- Two of these, 17 mm apart, hold a switch's spring mechanism between them: 40,000 a year. Sizes are in mm from the spindle's axis.
- Front place: carries the handle socket's 16 journal. Two opposite lugs on the socket, 24° wide and reaching radius 11.4, swing between 45° above and 45° below the horizontal, and must be stopped at both ends.
- Rear place: carries a gear's 15.9 hub.
- Spring seats: tabs of 4 x 2.5 section rock in the plates, 43 above and below. Each seat pushes outward with up to 725 N, shared by both plates.
- Case: grips the edges in slots 2.2 wide, 22.2 apart at their floors, 110.5 from end to end. Near the axis the case is 32 wide inside.
- Worst load on the front stops: 23 N m by hand plus 5 from the springs.
- Dry indoor cabinet.

Bearing, stops and spring supports must keep their places to one another, so one press stroke pierces and blanks them all in 2 mm S500MC. The same plate serves front and rear, which saves a die; at the rear its notches are idle.

- **Notches:** 90° of turn plus the lug's 24° makes 114° each. They reach radius 11.7 mm and would break out of a 22 mm strip, so the plate swells to 31 mm there, as far as 18 mm above and below the axis. That leaves 3.8 mm beside each notch.
- **Pull of the springs:** 363 N / (2 x 3.8 x 2 mm) = 24 N/mm² on average.
- **Stops:** 28 N m / 2 / 9.75 mm = 1.4 kN a lug. On a face of 3.3 x 2 mm that is about 220 MPa, below the 500 MPa yield.
- **Strips beside the notches:** at a stop the lugs push the plate's upper and lower halves sideways, in opposite directions, each with 1.4 kN x sin 57° = 1.2 kN. The case's grip near the plate's ends takes 28 N m / 108 mm = 0.26 kN of that, and each strip half of the rest, 0.47 kN. A round swell would leave the strip only 3.8 mm wide where it ends, 9.6 mm from the axis, and this would bend it there with 4.5 N m; on 2 x 3.8² / 6 = 4.8 mm³ that is some 940 MPa, far above the 355 MPa yield of plain S355. So the swell is a rectangle, and the steel S500MC. The strips widen toward their ends, and their stress peaks at about 390 MPa, too much for S355 but below the 500 MPa yield of this steel. The case has room for the swell, as its ribs start 24 mm from the axis.
- **Bearing:** 16.2 mm, left as two 66° arcs above and below.
- **Seat holes:** 4.9 mm round, so that a tab 4.7 mm across its corners can rock.

The part in CadQuery (millimetres):

```python
"""Frame plate."""

from math import cos, radians, sin
import cadquery as cq

TURN = 90
STOP_LUG, STOP_R = 24, 11.4  # two lugs of the socket run in notches of the front frame plate
PLATE_T = 2  # S500MC; S355 would yield beside the notches
PLATE_W = 22
PLATE_END = 55.15
PLATE_BULGE = 15.5
BULGE_END = 18  # square shoulders, so that the strips beside the notches widen toward their ends
SEAT_Y = 43
BEARING_D = 16
SEAT_HOLE = 4.9


def polar(r, angle):
    return r * cos(radians(angle)), r * sin(radians(angle))


def sector(r0, r1, a0, a1):
    """Part of a ring, between two angles."""
    return (
        cq.Workplane("XY")
        .moveTo(*polar(r1, a0))
        .threePointArc(polar(r1, (a0 + a1) / 2), polar(r1, a1))
        .lineTo(*polar(r0, a1))
        .lineTo(*polar(r0, a0))
        .close()
        .extrude(PLATE_T)
    )


side = PLATE_W / 2

plate = (
    cq.Workplane("XY")
    .moveTo(-side, -PLATE_END)
    .lineTo(side, -PLATE_END)
    .lineTo(side, -BULGE_END)
    .lineTo(PLATE_BULGE, -BULGE_END)
    .lineTo(PLATE_BULGE, BULGE_END)
    .lineTo(side, BULGE_END)
    .lineTo(side, PLATE_END)
    .lineTo(-side, PLATE_END)
    .lineTo(-side, BULGE_END)
    .lineTo(-PLATE_BULGE, BULGE_END)
    .lineTo(-PLATE_BULGE, -BULGE_END)
    .lineTo(-side, -BULGE_END)
    .close()
    .extrude(PLATE_T)
    .edges("|Z")
    .fillet(1)
    .faces(">Z")
    .workplane(origin=(0, 0, 0))
    .hole(BEARING_D + 0.2)
)
for at in (0, 180):  # the ends of these notches stop the socket at OFF and at ON
    plate = plate.cut(sector(1, STOP_R + 0.3, at - (TURN + STOP_LUG) / 2, at + (TURN + STOP_LUG) / 2))

result = (
    plate.faces(">Z")
    .workplane(origin=(0, 0, 0))
    .pushPoints([(0, SEAT_Y), (0, -SEAT_Y)])
    .hole(SEAT_HOLE)
)
```
